Between two decks of a quadcopter, 32 mm apart, this holder keeps the battery socket in place while the plug is pushed in and pulled out by hand along the aircraft. The socket is a block 20 mm wide, 10 mm high and 19 mm long, with rounded edges and upright half-round grooves of 1 mm radius in its sides at 4 mm pitch, and its axis must lie 21.5 mm above the lower deck; there, two M3 studs rise 8.5 mm, 17.5 mm to each side of the centreline, and posts limit the room to 26 mm each side. Each aircraft has one, so 50 are used a year, and the socket must go in without tools.

The hand's pull runs lengthwise, so shape should carry it rather than friction. Two ribs on each side stand in the socket's own grooves and block it both ways, yet let it drop in from above.

At the top, two fingers snap over the socket's rounded edges. They are 1.6 mm thick and 9.5 mm long, and each bends 0.6 mm as the socket passes. The ribs stand on their inner faces for 7 mm from the root, and put the outermost fibre 1.6 mm from the neutral axis, where a plain finger has 0.8 mm. The strain there is 3 x 1.6 x 0.6 / 9.5² = 3.2 %, which PA12 takes the few times that a socket is fitted, but not daily. The holder is printed lying on its end, so that the layers run along the fingers. Powder printing gives barbs and ribs in one piece without a mould.

The socket rests on a bridge 16.5 mm above the deck, which puts its axis at 21.5 mm. The legs below are 2.6 mm thick and end in 3 mm feet with 3.4 mm holes for the studs; a 4 mm lock nut still leaves 1.5 mm of stud. At 28 mm the holder stays 4 mm below the upper deck.

The model, in build123d:

```python
"""Socket holder. Stands on the lower deck, whose upper face is z = 0. The battery socket snaps in from above, and ribs in its grip grooves take the plug's pull"""

from build123d import *

M3_PRINTED = 3.4
SHEET = 1.5
ARM_H = 12
ARM_Z = 76
TOP_Z = ARM_Z + ARM_H / 2
TOP_FACE = TOP_Z + SHEET
EC5_W = 20
EC5_H = 10
EC5_GRIP = 4
EC5_Z = 105
HOLDER_L = 12
HOLDER_PITCH = 35
HOLDER_WALL = 1.6
HOLDER_EAR = 3
HOLDER_BARB = 0.6


def outline(corners, plane=Plane.XY):
    """A face through corners (x, y) or (x, y, radius)."""
    with BuildSketch(plane) as s:
        Polygon(*[c[:2] for c in corners], align=None)
        for x, y, r in (c for c in corners if len(c) == 3):
            fillet(s.vertices().sort_by_distance((x, y, 0))[0], r)
    return s.sketch


def both_sides(half):
    return half + [(-x, *rest) for x, *rest in half[::-1]]


UP = (Align.CENTER, Align.CENTER, Align.MIN)

inner, floor, barb = EC5_W / 2 + 0.15, EC5_Z - EC5_H / 2 - TOP_FACE, EC5_Z + EC5_H / 2 - 0.5 - TOP_FACE
outer, ear, tip = inner + HOLDER_WALL, HOLDER_PITCH / 2 + 4, EC5_W / 2 - HOLDER_BARB
half = [(inner - 1, floor - HOLDER_WALL, 2), (inner - 1, 0), (ear, 0), (ear, HOLDER_EAR), (outer, HOLDER_EAR, 1), (outer, barb + 2), (inner + 0.6, barb + 2),
        (tip, barb + 0.3), (tip, barb), (inner, barb), (inner, floor)]
with BuildPart() as p:
    extrude(outline(both_sides(half), Plane.XZ), HOLDER_L / 2, both=True)
    with Locations((0, 0, floor)):
        with GridLocations(EC5_W + 0.1, EC5_GRIP, 2, 2):
            Cylinder(0.85, EC5_H - 3, align=UP)
    with GridLocations(HOLDER_PITCH, 0, 2, 1):
        Hole(M3_PRINTED / 2)

result = p.part
```
